Hold one small camera so that a user can set its tilt by hand and it stays there while a rover drives over rock.

The camera is 32 wide, 24 deep and 23 high, and weighs about 30 g. Its lens, 13 across, sticks 12 mm out of the front. Each side has two M2.5 threads: one at the body's centre, one 8 mm behind it. It must tilt from 15° up to 40° down.

The cradle stands on a flat plate. Take as datum the point on the plate under the camera's centre, with y to the rear. Two M3 screws hold the cradle at x = ±8, y = 14. The plate's front edge is at y = −11.

Outdoor use, dust and dew. Four a year.

The threads lie in the camera's sides, so a U of sheet with a cheek on each side reaches them all: 5052-H32, 1 mm thick, cut by laser and folded twice. It is 32 mm wide inside.

Each cheek has a 2.7 mm pivot hole and, 8 mm from it, an arc slot from −15° to 40°. The second screw slides in the slot, limits the tilt and clamps it. Two screws a side stop the camera from nodding.

The pivot is 19 mm up. The body's corners swing on a 16.6 mm radius, which clears the 1 mm base by 1.4 mm. The base ends at y = −7, because at 40° the lens dips past the plate's edge; a base reaching to −12 would meet it.

The cheeks are 29 mm high in front and slope down towards the rear, where the base runs on to y = 30. Two 3.4 mm holes take the M3 screws.

The model, in FreeCAD:

```python
"""Camera cradle."""

import math

import FreeCAD as App
import Part
from FreeCAD import Vector

CAMERA_SIZE = (32, 24, 23)
CAMERA_Z = 19
CRADLE_T, CRADLE_FRONT, CRADLE_REAR, CRADLE_H, CRADLE_BOLT = 1, -7, 30, 29, (8, 14)
TILT_ARM = 8
TILT_RANGE = (-15, 40)
M3_CLEAR = 3.4
X = Vector(1, 0, 0)
SIDES = 1, -1


def rounded_block(w, bottom, r):
    """A block along y, with its two long bottom edges rounded."""
    block = Part.makeBox(w, 2 * CRADLE_REAR, 2 * CRADLE_H, Vector(-w / 2, -CRADLE_REAR, bottom))
    edges = [e for e in block.Edges
             if e.BoundBox.YLength > CRADLE_REAR and abs(e.CenterOfMass.z - bottom) < 0.01]
    return block.makeFillet(r, edges)


def tilt_point(r, angle, along=0):
    """A point at r and angle about the tilt axis, moved along the tangent."""
    a = math.radians(angle)
    return Vector(-width,
                  r * math.cos(a) - along * math.sin(a),
                  CAMERA_Z + r * math.sin(a) + along * math.cos(a))


CRADLE_BOLTS = [(side * CRADLE_BOLT[0], CRADLE_BOLT[1]) for side in SIDES]
CHEEK_OUTLINE = [(CRADLE_REAR, 5), (8, CRADLE_H), (CRADLE_FRONT, CRADLE_H)]
TILT_SLOT_W = 2.7

width = CAMERA_SIZE[0]
cradle = rounded_block(width + 2 * CRADLE_T, 0, 2 * CRADLE_T)
cradle = cradle.cut(rounded_block(width, CRADLE_T, CRADLE_T))

outline = [(CRADLE_FRONT, 0), (CRADLE_REAR, 0), *CHEEK_OUTLINE, (CRADLE_FRONT, 0)]
cheeks = Part.Face(Part.makePolygon([Vector(-width, y, z) for y, z in outline]))
cradle = cradle.common(cheeks.extrude(X * (2 * width)))

pivot = Part.makeCylinder(TILT_SLOT_W / 2, 2 * width, Vector(-width, 0, CAMERA_Z), X)

start, end = TILT_RANGE
middle = (start + end) / 2
inner, outer = TILT_ARM - TILT_SLOT_W / 2, TILT_ARM + TILT_SLOT_W / 2
slot_arcs = [
    Part.Arc(tilt_point(outer, start), tilt_point(outer, middle), tilt_point(outer, end)),
    Part.Arc(tilt_point(outer, end), tilt_point(TILT_ARM, end, TILT_SLOT_W / 2), tilt_point(inner, end)),
    Part.Arc(tilt_point(inner, end), tilt_point(inner, middle), tilt_point(inner, start)),
    Part.Arc(tilt_point(inner, start), tilt_point(TILT_ARM, start, -TILT_SLOT_W / 2), tilt_point(outer, start)),
]
slot = Part.Face(Part.Wire([arc.toShape() for arc in slot_arcs])).extrude(X * (2 * width))

bolts = [Part.makeCylinder(M3_CLEAR / 2, CRADLE_T, Vector(x, y, 0)) for x, y in CRADLE_BOLTS]
for tool in [pivot, slot, *bolts]:
    cradle = cradle.cut(tool)

result = cradle
Part.show(result)
```
